Fingers must be kept off a 220 V coil terminal at each end of a contactor, while a 6 mm screwdriver and a wire of up to 2.5 mm² still get in. Take the terminal screw's axis and the joint plane of the body above as datum: the terminal sits in a plastic pocket 8 mm wide inside and 12 mm outside, open at the top and at its outer end 5.3 mm out, with 1.5 mm deep notches in both side walls from 5.3 to 8.2 mm inward. The brass strip's top lies 7.5 mm down and must be kept from lifting at its 4 mm wide neck, 3.6 to 6.6 mm inward; the screw has a 6 mm head and a loose 7 mm washer, and rises to 1.7 mm below the joint plane. The upper body covers everything more than 5.5 mm inward, the cabinet is dry, and 200,000 guards are needed a year.

The guard carries almost no load, so flame-retardant polyamide without glass does, injection moulded with a straight pull.

It is a 1.5 mm lid lying flush in the pocket, which leaves 0.2 mm over the raised screw. Two ears drop into the notches of the side walls, and the upper body closes over them. That holds the guard without a screw or snap of its own.

The driver hole is 6.25 mm wide and 7 mm long. A 6 mm blade passes, but the 7 mm washer doesn't, so a screw undone too far stays in the pocket.

At the outer end a lip hangs 3 mm below the lid. It leaves a 3 mm high mouth above the strip, enough for the wire and far too low for a finger.

A foot 4 mm wide reaches 6 mm down from the lid to the strip's neck and stops the strip from rising when the screw is turned out.

CAD program (OpenSCAD, mm):

```openscad
// Coil guard. The terminal screw's axis stands at x = 0, y = 49, with +y outward; the joint plane lies at z = 54.

$fn = 96;

DRAFT = 0.6;
SPLIT = 54;
FLANGE_Z = 45;
COIL_Y = 49;
POCKET_W = 12;
POCKET_END = 54.3;
EAR_Y = [41, 43.5];
GUARD_T = 1.5;
STRIP_T = 1.5;
NECK_W = 4;
CONTROL_HOLE = 6.25;

eps = 0.01;
half = POCKET_W / 2 - 2.1;
under = SPLIT - GUARD_T;

function pm(half, about = 0) = [about - half, about + half];

// A moulded wall or rib. It narrows by the draft from z[0] down to z[1].
module block(x, y, z, r = 0) {
    h = z[0] - z[1];
    inset = h * tan(DRAFT);
    w = x[1] - x[0];
    l = y[1] - y[0];

    translate([0, 0, z[0]])
        mirror([0, 0, 1])
            if (r > 0)
                hull()
                    for (cx = [x[0] + r, x[1] - r], cy = [y[0] + r, y[1] - r])
                        translate([cx, cy, 0])
                            cylinder(h = h, r1 = r, r2 = r - inset);
            else
                translate([(x[0] + x[1]) / 2, (y[0] + y[1]) / 2, 0])
                    linear_extrude(height = h, scale = [1 - 2 * inset / w, 1 - 2 * inset / l])
                        square([w, l], center = true);
}

// Slot along y, centred on the origin.
module slot(length, width, h) {
    hull()
        for (y = pm((length - width) / 2))
            translate([0, y, 0])
                cylinder(h = h, d = width);
}

difference() {
    union() {
        block(pm(half), [EAR_Y[0], POCKET_END], [SPLIT, under], r = 0.6);
        block(pm(half), [POCKET_END - 1.4, POCKET_END], [SPLIT, under - 3], r = 0.6);
        block(pm(POCKET_W / 2), EAR_Y, [SPLIT, under]);
        block(pm(NECK_W / 2), [EAR_Y[1] - 0.8, EAR_Y[1] + 1], [under, FLANGE_Z + STRIP_T]);  // holds the strip down
    }
    translate([0, COIL_Y, under - eps])
        slot(7, CONTROL_HOLE, GUARD_T + 2 * eps);
}
```
